A wafer chuck that weighs 18 N and bears up to 80 N rests on this plate and is lifted 0.14 mm by three drives, and stiffness and low mass both count. From the centre of its underside, z up, the drives (90, 210, 330°; 24 mm wide, 8.5 to 150 mm out, up to z = 10, beyond radius 134 only to 7.1) meet it at z = 11 through 1 mm shims, with M3 screws at radius 128.5, ±6 mm; 18 x 10 mm guide blocks reach z = 3 at radius 158 and 30, 150, 270° (M6); 6 mm stop shoulders stand at radius 158 beyond the drives, heads from z = 9, to allow 0.25 mm; 14 x 28 mm sensor targets hang at radius 120, 20° clockwise of the drives (M2.5, ±10 mm). On top, at z = 15 and radius 120, come six M4 chuck screws every 60° from 40°, 4 mm dowels at 10 and 170°, and at 110° a sealed vacuum passage from an M5 elbow below. Lift pins pass at radius 105 between drives; 100 a year.

I want a stiff disc with little in it, so 6061-T6 is turned to 350 x 15 mm and pocketed from below. The bays are 11 mm deep and leave a 4 mm skin. Between them stand six spokes 40 mm wide and a 12 mm ring at 114 to 126 mm radius, right under the chuck's screws.

The drives fit into 28 mm wide rooms in three of the spokes, with 6 mm of rib left on each side. Those rooms' floors are also the lifting faces, which keeps the stage thin. Each guide block gets a seat 10.1 mm wide, so it can't turn while its screw is tightened.

Stop heads sit in 12 mm bores 6.25 mm deep, which sets the 0.25 mm. Round the vacuum port a groove 1.15 mm deep squeezes a 1.5 mm O-ring cord by 23%.

Relieving the blank between roughing and finishing keeps the top flat; it is then lapped and the part nickel-plated.

CAD program (FreeCAD, mm):

```python
"""Platform."""

import FreeCAD as App
import Part
from FreeCAD import Vector
from math import asin, cos, degrees, radians, sin

CLEAR = {2.5: 2.9, 3: 3.4, 4: 4.5, 5: 5.5, 6: 6.6}  # clearance holes
EDGE = 0.5  # chamfer on the outer edges
GAIN = 2.5
DRIVE_ANGLES, GUIDE_ANGLES, CABLE_ANGLE = (90, 210, 330), (30, 150, 270), 135
BASE_H = 15
SEAT_R = 5.5
PIN_R = 105
AMP_ROOM = 2
RIB_Z = 14
UP_GAP = 0.25
PLATFORM_D, PLATFORM_H = 350, 15
RIM_R, RIM_BORE, RIM_DEPTH = 158, 12, 9
FIXING_R, FIXING_SPREAD = 167.5, 6  # M5 holes beside each rim screw
CENTRE_D, LIFT_D, LIFT_SCREW_R = 40, 25, 16
OUTER_RING, INNER_RING, TAP_DEPTH = (120, 18), (68, 6), 11  # radius and count of the M4 holes
POCKET_DEPTH, POCKET_R, SPOKE_W, BANDS = 11, 8.5, 40, ((74, 114), (126, 163))
BLOCK_POCKET, SPRING_ROOM = (28, 10.1, 3), 8
LINK_HOLE_D, LINK_BORE, LINK_BORE_DEPTH = 3.8, 7, 1.8
TOP = BASE_H + PLATFORM_H
GROOVE_ANGLE = 110
PORT_DEPTH = 6
ELBOW_ROOM = (34, 24)
SEAL_BORE = 8
SEAL_GROOVE = (2, 1.15)
DOWEL_D = 4
DOWEL_ANGLES = (10, 170)
HINGE_R = 109.5
AMP_W = 24
AMP_R = 8
SHORT_ARM = 9
THROAT = 2
POST_L = 6.5
WINDOW_L = 86.5
BACK_L = 6
HEAD_IN = 7
LINK_SCREW_Y = 6
LONG_ARM = GAIN * SHORT_ARM
WINDOW_X, SPRING_X = -THROAT - POST_L, LONG_ARM + 10
AMP_BACK, AMP_FRONT = WINDOW_X - WINDOW_L - BACK_L, SPRING_X + 8
LINK_SCREWS = [Vector(LONG_ARM - HEAD_IN / 2, s * LINK_SCREW_Y, 0) for s in (-1, 1)]
STOP_HOLE_D = 7.5
SHOULDER_L = 10
SENSOR_TURN = -20
SENSOR_SCREW_Y = 10
UP = Vector(0, 0, 1)
REAR = App.Rotation(UP, CABLE_ANGLE)


def polar(r, angle):
    return Vector(r * cos(radians(angle)), r * sin(radians(angle)), 0)


def polar_places(r, angles):
    return [App.Placement(polar(r, a), App.Rotation(UP, a)) for a in angles]


def plan(places, points):
    return [place.multVec(p) for place in places for p in points]


def ring(r, count):
    return [polar(r, 360 * i / count) for i in range(count)]


STOP_HOLES = [polar(RIM_R, a) for a in DRIVE_ANGLES]
LINK_HOLES = plan(polar_places(HINGE_R, DRIVE_ANGLES), LINK_SCREWS)
PORT, *DOWELS = [polar(OUTER_RING[0], a) for a in (GROOVE_ANGLE, *DOWEL_ANGLES)]
GUIDE_HOLES, PIN_HOLES = ([polar(r, a) for a in GUIDE_ANGLES] for r in (RIM_R, PIN_R))
FIXING_HOLES = [polar(FIXING_R, a + s * FIXING_SPREAD) for a in sorted(DRIVE_ANGLES + GUIDE_ANGLES) for s in (-1, 1)]
LIFT_SCREWS = plan(polar_places(PIN_R, GUIDE_ANGLES), ring(LIFT_SCREW_R, 3))
RING_HOLES = ring(*OUTER_RING) + ring(*INNER_RING)
SENSORS = polar_places(OUTER_RING[0], [a + SENSOR_TURN for a in DRIVE_ANGLES])
SENSOR_SCREWS = plan(SENSORS, [Vector(0, -SENSOR_SCREW_Y, 0), Vector(0, SENSOR_SCREW_Y, 0)])


def round_corners(solid, radius):
    """Fillet the upright edges."""
    return solid.makeFillet(radius, [e for e in solid.Edges if e.BoundBox.ZLength > 1])


def rooms(places, length, width, depth, radius=SEAT_R):
    box = Part.makeBox(length, width, depth, Vector(-length / 2, -width / 2, 0))
    room = round_corners(box, radius)
    return [room.transformed(place.toMatrix()) for place in places]


def amplifier_rooms(back, front, depth):
    """A pocket round each drive's amplifier, from x = back to x = front; x runs outward from radius HINGE_R."""
    places = polar_places(HINGE_R + (back + front) / 2, DRIVE_ANGLES)
    return rooms(places, front - back + 2 * AMP_ROOM, AMP_W + 2 * AMP_ROOM, depth, AMP_R)


def lightening_bays():
    """Six bays between the spokes in each band."""
    bays = []
    for inner, outer in BANDS:
        # half the angle that the bay spans at each radius
        a, b = (30 - degrees(asin(SPOKE_W / 2 / r)) for r in (inner, outer))
        wire = Part.Wire([
            Part.Arc(polar(inner, a), polar(inner, 0), polar(inner, -a)).toShape(),
            Part.LineSegment(polar(inner, -a), polar(outer, -b)).toShape(),
            Part.Arc(polar(outer, -b), polar(outer, 0), polar(outer, b)).toShape(),
            Part.LineSegment(polar(outer, b), polar(inner, a)).toShape(),
        ])
        bay = round_corners(Part.Face(wire).extrude(Vector(0, 0, POCKET_DEPTH)), POCKET_R)
        bays += [bay.rotated(Vector(0, 0, 0), UP, 60 * i) for i in range(6)]
    return bays


def platform_pockets():
    """Each pocket in the underside."""
    return {
        "lightening bays": lightening_bays(),
        "amplifier rooms": amplifier_rooms(AMP_BACK, LONG_ARM + AMP_R / 2, POCKET_DEPTH),
        "spring rooms": amplifier_rooms(LONG_ARM - HEAD_IN, AMP_FRONT - AMP_ROOM / 2, SPRING_ROOM),
        "guide block seats": rooms(polar_places(RIM_R, GUIDE_ANGLES), *BLOCK_POCKET, 3.5),
        "elbow seat": rooms([App.Placement(PORT, REAR)], *ELBOW_ROOM, PLATFORM_H - PORT_DEPTH),
    }


def drills(points, d, depth=PLATFORM_H):
    """Cylinders from the top face down."""
    return [Part.makeCylinder(d / 2, depth, p + Vector(0, 0, PLATFORM_H - depth)) for p in points]


def countersinks(points, d):
    """90 degree cones from the top face down."""
    return [Part.makeCone(0, d / 2, d / 2, p + Vector(0, 0, PLATFORM_H - d / 2)) for p in points]


PLATFORM_THREADS = {5: FIXING_HOLES + [PORT], 4: RING_HOLES, 3: LIFT_SCREWS}
PLATFORM_BORES = [(STOP_HOLES, STOP_HOLE_D, RIM_BORE, TOP - RIB_Z - SHOULDER_L + UP_GAP), (GUIDE_HOLES, CLEAR[6], RIM_BORE, RIM_DEPTH),
                  (LINK_HOLES, LINK_HOLE_D, LINK_BORE, LINK_BORE_DEPTH)]
SENSOR_TAP_DEPTH = 8

platform = Part.makeCylinder(PLATFORM_D / 2, PLATFORM_H)
platform = platform.cut(Part.makeCylinder(CENTRE_D / 2, PLATFORM_H))
platform = platform.makeChamfer(EDGE, [e for e in platform.Edges if isinstance(e.Curve, Part.Circle)])

for pocket in platform_pockets().values():
    platform = platform.cut(pocket)
platform = platform.removeSplitter()

platform = platform.cut([Part.makeCylinder(2.5 / 2, SENSOR_TAP_DEPTH, p) for p in SENSOR_SCREWS])
platform = platform.cut(drills(PIN_HOLES, LIFT_D))
for points, d, bore, depth in PLATFORM_BORES:
    platform = platform.cut(drills(points, d))
    platform = platform.cut(drills(points, bore, depth))
for d, points in PLATFORM_THREADS.items():
    platform = platform.cut(drills(points, d, TAP_DEPTH))
    platform = platform.cut(countersinks(points, d + 2 * EDGE))
platform = platform.cut(drills(DOWELS, DOWEL_D))

seal_outer, = drills([PORT], SEAL_BORE + 2 * SEAL_GROOVE[0], SEAL_GROOVE[1])
seal_inner, = drills([PORT], SEAL_BORE, SEAL_GROOVE[1])
platform = platform.cut(seal_outer.cut(seal_inner))

result = platform.removeSplitter()
Part.show(result)
```
